The cold box of a drinks cart needs a washable inner ceiling that hides the insulation under its top rim and lines two loading openings. From the inside of the front wall the box is 883.6 mm long, and it is 563.6 mm wide; the openings in the plastic rim run from 224.8 to 456.8 mm and from 526.8 to 836.8 mm, both 500 mm wide and centred, with 20 mm corners. A 28 mm foam board lies against the rim's underside with a stiffening bar let into it, crates of 220 × 240 mm pass in pairs through each opening, and a lock's cam pulls up against a 52 × 80 × 1.5 mm stainless steel plate, bonded under the ceiling between the openings with its middle 491.8 mm from the front wall and 195 mm right of centre; it must lead little heat, bear wet cleaning at 2 to 8 °C, and is needed 1,500 times a year.

One piece should do all of it, since every joint in a food space collects dirt. I form it from ABS sheet to a 2 mm wall. ABS washes well and, unlike a steel lining, makes no cold bridge up to the rim. At this volume a forming tool is the cheap way to a large shallow part.

The flat part lies under the 28 mm foam, and a collar rises round each opening to just under the rim. The collars lean 3° to leave the tool. They are narrowest at the rim, where they match its 232 × 500 and 310 × 500 mm openings, so nothing catches a crate on its way out. The smaller one leaves 12 mm of play lengthwise and 20 mm across a pair. The lower edges have a 5 mm radius that a cloth can follow.

Outside it measures 877.6 × 557.6 mm, which leaves a 3 mm joint all round for the silicone to fill and flex in. A bare 0.1 mm to each wall would be too tight. Trimming alone varies by about 0.5 mm, and from 20 to 40 °C the ABS outgrows the box's stainless steel walls by 877.6 × 20 × (80 − 16) × 10⁻⁶ = 1.1 mm. The steel plate spreads the cam's pull, and the foam and the bar behind it take it.

The model, in CadQuery:

```python
"""Ceiling. The inside of the box's front wall lies at x = 223.2, the box's middle at y = 0 and the rim's underside at z = 965."""

from math import radians, tan
import cadquery as cq

DRAFT = 3
SLOPE = tan(radians(DRAFT))
BOX_X = (180, 1150)
BOX_Y = 325
BOX_Z = (397, 965)
SHELL_T = 0.6
LINER_T = 0.6
FOAM_T = 42
OPENING_Y = 250
OPENING_INSET = 20
TRAYS = {"front": (428, 700), "rear": (730, 1080)}  # start and end in x; each opening lies OPENING_INSET inside them

INSIDE_X = (BOX_X[0] + SHELL_T + FOAM_T, BOX_X[1] - SHELL_T - FOAM_T)
INSIDE_Y = BOX_Y - SHELL_T - FOAM_T
CEILING_Z, CEILING_T = 935, 2
CEILING_JOINT = 3  # to each wall; the silicone in it takes up trimming scatter and the ABS's growth


def pocket(length, width, r):
    return cq.Sketch().rect(length, width).vertices().fillet(r)


def ceiling_form(inset=0):
    """A plate with a drafted plug for each opening."""
    z = CEILING_Z + CEILING_T - inset
    grow = CEILING_T - inset + (BOX_Z[1] - z) * SLOPE
    form = cq.Workplane("XY", origin=(sum(BOX_X) / 2, 0, z - 20)).box(
        BOX_X[1] - BOX_X[0] + 40, 2 * (BOX_Y + 20), 20, centered=(True, True, False)
    )
    for a, b in TRAYS.values():
        outline = pocket(b - a + 2 * (grow - OPENING_INSET), 2 * (OPENING_Y + grow), 20 + grow)
        plug = (
            cq.Workplane("XY", origin=((a + b) / 2, 0, z))
            .placeSketch(outline)
            .extrude(BOX_Z[1] + 8 - inset - z, taper=DRAFT)
        )
        form = form.union(plug)
    # the feet of the plugs
    feet = cq.selectors.BoxSelector(
        (BOX_X[0], -BOX_Y, z - 1), (BOX_X[1], BOX_Y, z + 1), boundingbox=True
    )
    return form.edges(feet).fillet(3 + inset)


def make_ceiling():
    """A washable skin under the top foam, whose collars line both openings up to the rim; silicone seals it to rim and liner all round."""
    edge, top = LINER_T + CEILING_JOINT, BOX_Z[1] - 0.1
    keep = cq.Workplane("XY", origin=(sum(INSIDE_X) / 2, 0, CEILING_Z - 1)).box(
        INSIDE_X[1] - INSIDE_X[0] - 2 * edge,
        2 * (INSIDE_Y - edge),
        top - (CEILING_Z - 1),
        centered=(True, True, False),
    )
    return ceiling_form().cut(ceiling_form(CEILING_T)).intersect(keep)


result = make_ceiling()
```
